A water-cooled glass laser tube, nominally 50 mm in diameter but anywhere from 49 to 51, rests in two steel seats. Each seat is 24 mm wide and closes round the tube as an octagon, with six flats 29 mm from the tube's axis and the two at the sides opening out to 31. This part goes between glass and steel. It has to grip every tube without play, and keep the screws that close the seat from cracking the glass. Tube and water put about 12 N on the two seats together. Hose nipples 9 mm wide stand up to 16 mm out from the glass between each seat and the tube's end, and the part must get past them. 30,000 are needed each year.

The gap between the glass and the six nearer flats is 4 mm on a nominal tube, and 3.5 to 4.5 over the range. A soft wall 5 mm thick is squeezed by 20%, and by 10 to 30% at the extremes. It therefore always grips. Because the steel halves meet metal to metal, the screws can't squeeze it further.

Silicone suits the warm tube and stays elastic. A closed ring has no joint to place or glue. To pass a nipple it must stretch by about 14%, which silicone does easily.

The shape is then a plain tube of 50 mm bore and 60 outside, so it is cut from extruded stock and needs no mould. Its length is 24 mm, the full width of the seat, which spreads the load on the glass. Nothing else is needed: the squeeze holds it in place.

CAD program (CadQuery, mm):

```python
"""Tube liner."""

import cadquery as cq

TUBE_D = 50
SADDLE_W = 24
LINER = 5

result = (
    cq.Workplane("XY")
    .circle(TUBE_D / 2 + LINER)
    .circle(TUBE_D / 2)
    .extrude(SADDLE_W / 2, both=True)
)
```
